The wiring space at the back of a servo motor needs a removable lid, 5,000 a year. Take the rim of the box as datum. Its outline is 103 mm square with 12 mm corners cut off, and the lid should match it. Four posts, 5.6 mm in diameter and 85 mm apart both ways, stand 2.4 mm above the rim and have M3 threads. A 2 mm rubber gasket lies on the rim and must end up 1.6 mm thick. The motor's turning shaft ends level with the rim. The lid is exposed to splashes, and toothed washers under the screws' heads earth it.

The lid must stop at a set height, so it rests on the posts and not on the gasket. Each screw hole has a 6 mm counterbore on the inside, 0.8 mm deep. The posts stand 2.4 mm high, which leaves the 1.6 mm asked for. The counterbores also centre the lid, with 0.2 mm of play round each post.

It is a flat blank of 3 mm 5052, pierced and blanked in a press; only the counterbores are milled. The thickness leaves 2.2 mm under the washers, and it keeps the lid stiff between screws 85 mm apart, where the gasket pushes it up. The inner face clears the turning shaft by 1.6 mm. Black paint protects the outside, and the washers' teeth bite through it to the metal.

The model, in OpenSCAD:

```openscad
// Rear cover. Its inner face lies at z = 0, which is 1.6 mm above the box's rim, and Z points outward; the shaft's axis is at x = y = 0.

$fn = 96;

FLANGE = 103;
HALF = FLANGE / 2;  // from the shaft's axis to each side of the outline
BODY_CORNER = 12;
EDGE_ROUND = 1.5;
COVER_T = 3;
// four posts on the box locate gasket and cover, and the cover is screwed down onto them
POST_D = 5.6;
POST_PLAY = 0.4;
POST_SUNK = 0.8;
COVER_SCREWS = [85, 85];
CLEARANCE_M3 = 3.4;  // ISO 273 medium
eps = 0.01;

// The corners of a hole pattern.
function four(spacing) =
    [for (s = [[1, 1], [-1, 1], [-1, -1], [1, -1]]) [s.x * spacing.x / 2, s.y * spacing.y / 2]];

// The body's square outline, its corners cut off and its edges rounded.
module octagon(corner, radius = EDGE_ROUND) {
    a = HALF;
    b = HALF - corner;
    offset(r = radius)
        offset(delta = -radius)
            polygon([[a, b], [b, a], [-b, a], [-a, b], [-a, -b], [-b, -a], [b, -a], [a, -b]]);
}

difference() {
    linear_extrude(COVER_T)
        octagon(BODY_CORNER);
    for (p = four(COVER_SCREWS))
        translate([p.x, p.y, -eps]) {
            cylinder(d = CLEARANCE_M3, h = COVER_T + 2 * eps);
            cylinder(d = POST_D + POST_PLAY, h = POST_SUNK + eps);
        }
}
```
